- Draws a set of springs together in a robot's balancer, millions of times.
- Datum: the face of the eye that the rod screws into, z = 0. The eye has an M24 x 2 thread, 33 mm deep, in a hole drilled 39 mm deep.
- A spring plate with an M24 x 2 thread, 35 mm long, seats at z = 538.
- A bronze bush, 36.00 mm bore and 70 mm long, slides between z 5 and z 333.
- Next to the spring plate sit two plastic sleeves of 66 mm outside diameter, each 85 mm long. Their bore is 31.91 mm, to be pressed onto the rod. Together they need 1 mm of free length to grow when warm.
- Pull: 5.8 to 16.6 kN each stroke.
- It must be possible to hold the rod with a spanner while the ends are tightened.
- Dusty hall, no regular greasing; 300 a year.

The rod does two jobs: it slides in a bush and it carries a pulsing pull. The sliding part is ground to 35.94 mm, then hard-chromed against dust and wear. The chrome takes up about 0.02 mm, so in the 36.00 mm bush the rod runs with about 0.04 mm of play.

For the pull, 42CrMo4 is turned with an M24 x 2 thread at each end. Both threads run out in a 21 mm relief, the thinnest section, with 346 mm². The stress there swings from 17 to 48 MPa, a mild load even beside a thread.

From z 367 to 538 the rod steps down to 32 mm. This neck is 171 mm long, so the two sleeves are shut in between its shoulder and the spring plate with their 1 mm. The spanner flats, 32 mm across, lie from z 345 to 361, where the bush never reaches them.

CAD program (CadQuery, mm):

```python
"""Pull rod."""

import cadquery as cq

PULL_D = 36
PULL_L = 538
PULL_M = 24
PULL_THREAD = 30
PISTON_T = 14
PISTON_BOSS = 21
MANDREL_L = 85
PULL_NECK, MANDREL_PLAY = 32, 1  # the sleeves sit on a neck of the rod, between its shoulder and the spring plate, with room to grow when warm
PULL_FIT = 0.06

PULL_SHOULDER, PULL_END = PULL_L - 2 * MANDREL_L - MANDREL_PLAY, PULL_L + PISTON_T + PISTON_BOSS - 1
RELIEF_D, RELIEF_W = 21, 5
FLAT_W, FLAT_H, FLAT_DEPTH = 16, 40, 2

lead = 1.5
body_r = (PULL_D - PULL_FIT) / 2
neck_r = PULL_NECK / 2
thread_r = PULL_M / 2
relief_r = RELIEF_D / 2
shoulder_lead = (body_r - neck_r) / 2

rod = (
    cq.Workplane("XZ")
    .polyline([
        (0, -PULL_THREAD),
        (thread_r - lead, -PULL_THREAD),
        (thread_r, -PULL_THREAD + lead),
        # thread relief
        (thread_r, -RELIEF_W),
        (relief_r, -RELIEF_W),
        (relief_r, 0),
        (body_r - lead, 0),
        (body_r, lead),
        (body_r, PULL_SHOULDER - shoulder_lead),
        (body_r - shoulder_lead, PULL_SHOULDER),
        (neck_r, PULL_SHOULDER),
        (neck_r, PULL_L - lead),
        (neck_r - lead, PULL_L),
        # thread relief
        (relief_r, PULL_L),
        (relief_r, PULL_L + RELIEF_W),
        (thread_r, PULL_L + RELIEF_W),
        (thread_r, PULL_END - lead),
        (thread_r - lead, PULL_END),
        (0, PULL_END),
    ])
    .close()
    .revolve(360, (0, 0, 0), (0, 1, 0))
)

# spanner flats
flat_x = (PULL_D - FLAT_DEPTH) / 2
flats = (
    cq.Workplane("XY", origin=(0, 0, PULL_SHOULDER - 14))
    .pushPoints([(flat_x, 0), (-flat_x, 0)])
    .box(FLAT_DEPTH, FLAT_H, FLAT_W)
)

result = rod.cut(flats)
```
